The job is to take a small motor's torque to the first gear of a servo and step the speed down 5:1. Heights are from the motor's front face, in mm.

The shaft is 1.5 across and ends at 4.0. From 2.0 up it carries a knurl of 1.56. The motor's boss ends at 1.4. The driven gear is acetal, with 50 teeth of module 0.3, a 20° pressure angle and a profile shift of −0.4. Its axis is 9.0 away, and its teeth lie from 2.35 to 3.70. The piece goes in with the motor through a round pocket, 4.3 across at its narrowest, with its roof at 4.3.

The motor runs at up to 18,500 rpm and stalls at 4.6 mN·m in the servo. Our finest hob is module 0.3. We need 50,000 a year.

A 5:1 step into 50 teeth means 10 teeth. So few would be undercut, so I shift the profile by +0.4, which also matches the wheel's −0.4 and keeps the centres at 9.0 mm. The shift makes the tips narrow, so I top them by 0.15 module, to 3.75 mm across.

At stall the tooth force is only 4.6 / 1.5 = 3.1 N, so free-cutting brass is strong enough. It is turned from bar and hobbed.

The root is 2.49 mm across, which leaves a wall of 0.5 mm round the 1.5 mm bore. The knurled shaft presses in 0.06 mm tight and carries the torque without a key or glue.

The pinion is 2.0 mm long, the length of the knurl. It overlaps the wheel's teeth by 0.35 mm below and 0.3 mm above, so the full face stays in mesh as the wheel floats on its pin.

The part in FreeCAD (millimetres):

```python
"""Motor pinion. Heights here are from the underside of the servo's case; the motor's front face is at z = 22.9."""

import FreeCAD as App
import Part
from FreeCAD import Vector
from math import acos, cos, pi, radians, sin, tan


class Gear:
    def __init__(self, module, teeth, shift, low, high, thinning=0.02, topping=0):
        self.module, self.teeth, self.shift = module, teeth, shift
        self.low, self.high = low, high
        self.thinning, self.topping = thinning, topping


PRESSURE_ANGLE, TOPPING = 20, 0.15  # the topping leaves the 10-tooth pinions a land of over 0.45 module
MOTOR_PINION = Gear(0.3, 10, 0.4, 24.9, 26.9, topping=TOPPING)
MOTOR_PINION_BORE = 1.5
EDGE = 0.15  # lead-in on the small turned pieces


def polar(r, angle):
    return Vector(r * cos(angle), r * sin(angle), 0)


def tip_d(gear):
    return gear.module * (gear.teeth + 2 + 2 * gear.shift - 2 * gear.topping)


def root_d(gear):
    return gear.module * (gear.teeth - 2.5 + 2 * gear.shift)


def flank(gear, top_d):
    """Radius and half angle of a tooth, from its root to the diameter top_d."""
    pressure = radians(PRESSURE_ANGLE)
    pitch_r = gear.module * gear.teeth / 2
    base_r = pitch_r * cos(pressure)
    thickness = gear.module * (pi / 2 + 2 * gear.shift * tan(pressure)) - gear.thinning
    at_base = thickness / (2 * pitch_r) + tan(pressure) - pressure
    start = max(base_r, root_d(gear) / 2)
    radii = [start + (top_d / 2 - start) * k / 4 for k in range(5)]
    points = [(r, at_base - tan(acos(base_r / r)) + acos(base_r / r)) for r in radii]
    return points if start - root_d(gear) / 2 < 0.02 else [(root_d(gear) / 2, at_base), *points]


def teeth(gear, top_d):
    """Outline of an involute gear with a tooth on +X."""
    side = flank(gear, top_d)
    (foot_r, foot), (top_r, top) = side[0], side[-1]
    step, edges = 2 * pi / gear.teeth, []
    for k in range(gear.teeth):
        mid = k * step
        sides = []
        for way in (-1, 1):
            points = [polar(r, mid + way * a) for r, a in side]
            rising = []
            if len(points) > 5:
                rising.append(Part.LineSegment(points[0], points[1]).toShape())
            curve = Part.BSplineCurve()
            curve.interpolate(points[-5:])
            rising.append(curve.toShape())
            sides.append(rising)
        edges += sides[0]
        edges.append(Part.Arc(*(polar(top_r, mid + a) for a in (-top, 0, top))).toShape())
        edges += sides[1][::-1]
        edges.append(Part.Arc(*(polar(foot_r, mid + a) for a in (foot, step / 2, step - foot))).toShape())
    return Part.Face(Part.Wire(edges))


def section(points):
    """A half section (radius, z) to revolve about Z."""
    return Part.Face(Part.makePolygon([Vector(r, 0, z) for r, z in [*points, points[0]]]))


def pinion_section(gear, bore, low, high):
    """A pinion's blank, from low to high."""
    r, tip = bore / 2, tip_d(gear) / 2
    lower, upper = [(tip - EDGE, low), (tip, low + EDGE)], [(tip, high - EDGE), (tip - EDGE, high)]
    return [(r, low), *lower, *upper, (r, high)]


def hobbed(blank, gear, low, high):
    """A turned blank with the gear's teeth cut from low to high."""
    piece = section(blank).revolve(Vector(0, 0, 0), Vector(0, 0, 1), 360)
    # the seam lies in a gap, so that no tooth is split
    piece.rotate(Vector(0, 0, 0), Vector(0, 0, 1), 180 / gear.teeth)
    toothed = teeth(gear, tip_d(gear) + 0.02).extrude(Vector(0, 0, high - low))
    toothed.translate(Vector(0, 0, low))
    return piece.common(toothed)


low, high = MOTOR_PINION.low, MOTOR_PINION.high

result = hobbed(pinion_section(MOTOR_PINION, MOTOR_PINION_BORE, low, high), MOTOR_PINION, low, high)
Part.show(result)
```
